Equipment plates hang on the sides of a mast whose posts are sealed vacuum tanks. Each plate needs a bolted fixing at two heights on its post, and no drill or bolt may enter the tank. Design that fixing.

- Post: a steel side face with a 48 mm wide flat between its rounded corners.
- Equipment plate: 6 mm thick, with two 9 mm holes one above the other, 30 mm apart.
- Bolts: M8, ending 8.4 mm behind the plate's inner face.
- Load: up to 20 kg of equipment with its centre about 230 mm forward of the bolts, shared with a second fixing 320 mm away; also knocks in transport.
- The plates come off for repair.
- Volume: 160 a year. Site damp.

The tank rules out through bolts and drilling in place. A thick pad with its own threads solves both: it is tapped while loose and only then welded to the post.

The bolts reach 8.4 mm, so I make the pad 10 mm thick. That gives more than one diameter of thread in S235 and leaves 1.6 mm between bolt and post. The load is small: 20 kg at 230 mm puts about 140 N across and 100 N down on each fixing, so the thread decides the thickness, not strength.

The pad is 44 mm wide, to sit wholly on the 48 mm flat, and 70 mm high, which leaves 20 mm beyond each hole's centre. Corners of 5 mm let the weld run round without a stop. It is a plain laser-cut blank with two M8 threads right through, plated with the mast.

CAD program (CadQuery, mm):

```python
"""Plate seat."""

import cadquery as cq

seat_size = (44, 70)
seat_t = 10
seat_screws = (-15, 15)
seat_holes = [(0, y) for y in seat_screws]  # tapped before welding: the post behind stays whole

result = (
    cq.Workplane("XY")
    .box(*seat_size, seat_t, centered=(True, True, False))
    .edges("|Z")
    .fillet(5)
    .faces(">Z")
    .workplane(origin=(0, 0, seat_t))
    .pushPoints(seat_holes)
    .hole(8)
)
```
